Four jaws a year are needed for two underwater grippers. In each gripper, two jaws swing in opposite directions, worked by one crosshead between them.

All sizes are from the jaw's pivot axis, with the jaw at mid-swing.
- Pivot: 8 mm shoulder screw, shoulder 16 mm long. Two flanged plastic bushes run on it: 10 mm outside, 5.5 mm long, flange 15 x 1 mm.
- Drive: a 4 mm pin, 28 mm to one side, moves 7.5 mm each way at right angles to that line and pushes with up to 69 N.
- Fingers: posts 10 mm across, M4 in their tops, centred 80 mm ahead of the pivot, at right angles to the pin's side, and 1 mm toward the pin. One jaw carries two, 28 mm apart about that place; the opposite one carries a single post there. When shut, the two stand in line fore and aft, and the single post faces the middle of their gap, 12.7 mm to the side of that line.
- The grip acts up to 58 mm below the pivot bearing's middle.

The grippers work in pool water.

A straight-moving pin and a swinging arm call for a bell crank with a slot. The pin's distance from the pivot varies from 28 to 29 mm over 15° each way. The slot is 4.1 mm wide and leaves it 0.5 mm at each end.

At mid-swing the lever gives 69 x 28 / 80 = 24 N at the finger. Acting 58 mm below the bearing, that tilts the jaw with 1.4 N m, which decides the hub. It is 13.7 mm long: the 16 mm shoulder less two flanges and 0.15 mm of play at each end. Its bushes then sit 9.2 mm apart and carry 152 N each from the tilt, about 4 MPa; the pin's push adds less than 1 MPa.

The arms are 12 x 5 mm. Bending gives 24 x 80 / 120 = 16 MPa, and the tilt twists the finger's arm with 1,400 / (0.26 x 12 x 5²) = 18 MPa of shear. Both are low for 6061-T6.

Three finger holes at 14 mm pitch let one shape serve both sides: outer two or middle one. Their row is set at 15°, so it stands fore and aft when shut.

The blank is cut from thick plate. Arms, bush seat and slot are machined in one clamping, which keeps slot and pivot true to each other.

The model, in FreeCAD:

```python
"""Jaw. A bell crank at mid-swing; the pivot's axis is z, fore is -y, and the arms' flat face is z = 0. It lies as the jaw with the single post, which hangs from z = 0 at the middle hole. The jaw with two posts, at the outer holes, is the same piece turned over."""

import math
import FreeCAD as App
import Part
from FreeCAD import Vector

UP = Vector(0, 0, 1)
CLEAR = {3: 3.4, 4: 4.5, 5: 5.5, 6: 6.6}
STROKE = 15
JAW_PIVOT = 28
JAW_REACH = 80
JAW_T = 5
JAW_W = 12
JAW_SCREW, PIN_SCREW = (8, 16, 6, 11, 13, 5.5), (4, 16, 3, 4, 7, 3)  # shoulder, thread and head: across and long
BUSH_D = 10
BUSH_FLANGE_T = 1
JAW_PLAY = 0.15
HUB_D = 18
HUB_GAP = JAW_PLAY + BUSH_FLANGE_T
HUB_LENGTH = JAW_SCREW[1] - 2 * HUB_GAP
JAW_SWING = math.degrees(math.atan2(STROKE / 2, JAW_PIVOT))
PIN_D = PIN_SCREW[0]
FINGER_AT = Vector(-1, -JAW_REACH, 0)
FINGER_PITCH = 14
FINGER_HOLES = [FINGER_AT + App.Rotation(UP, JAW_SWING).multVec(Vector(0, -k * FINGER_PITCH, 0)) for k in (-1, 0, 1)]  # fore and aft when shut


def heading(a, b):
    """Unit vectors from a to b, and to the left of that."""
    along = (b - a).normalize()
    return along, Vector(-along.y, along.x, 0)


def line(a, b):
    return Part.LineSegment(a, b).toShape()


def arc(a, mid, b):
    return Part.Arc(a, mid, b).toShape()


def plate(edges):
    return Part.Face(Part.Wire(edges)).extrude(UP * JAW_T)


def slot(a, b, width):
    """A round-ended plate, with the ends' centres at a and b."""
    r = width / 2
    along, left = heading(a, b)
    return plate([
        line(a - left * r, b - left * r),
        arc(b - left * r, b + along * r, b + left * r),
        line(b + left * r, a + left * r),
        arc(a + left * r, a - along * r, a - left * r),
    ])


def finger_arm():
    """From the pivot to the first finger hole, then along the row of holes."""
    r = JAW_W / 2
    pivot, bend, tip = Vector(0, 0, 0), FINGER_HOLES[0], FINGER_HOLES[2]
    left_1 = heading(pivot, bend)[1]
    along_2, left_2 = heading(bend, tip)
    inner = bend + (left_1 + left_2) * (r / (1 + left_1.dot(left_2)))
    outer = bend - (left_1 + left_2).normalize() * r
    return plate([
        line(pivot - left_1 * r, bend - left_1 * r),
        arc(bend - left_1 * r, outer, bend - left_2 * r),
        line(bend - left_2 * r, tip - left_2 * r),
        arc(tip - left_2 * r, tip + along_2 * r, tip + left_2 * r),
        line(tip + left_2 * r, inner),
        line(inner, pivot + left_1 * r),
        line(pivot + left_1 * r, pivot - left_1 * r),
    ])


JAW_SLOT = (-JAW_PIVOT + 0.5, -JAW_PIVOT - 1.5)

jaw = Part.makeCylinder(HUB_D / 2, HUB_LENGTH)
jaw = jaw.fuse(slot(Vector(JAW_SLOT[1], 0, 0), Vector(0, 0, 0), JAW_W)).removeSplitter()
jaw = jaw.fuse(finger_arm()).removeSplitter()

jaw = jaw.cut(slot(Vector(JAW_SLOT[1], 0, 0), Vector(JAW_SLOT[0], 0, 0), PIN_D + 0.1))
jaw = jaw.cut(Part.makeCylinder(BUSH_D / 2, HUB_LENGTH))
for p in FINGER_HOLES:
    jaw = jaw.cut(Part.makeCylinder(CLEAR[4] / 2, JAW_T, p))

result = jaw.removeSplitter()
Part.show(result)
```
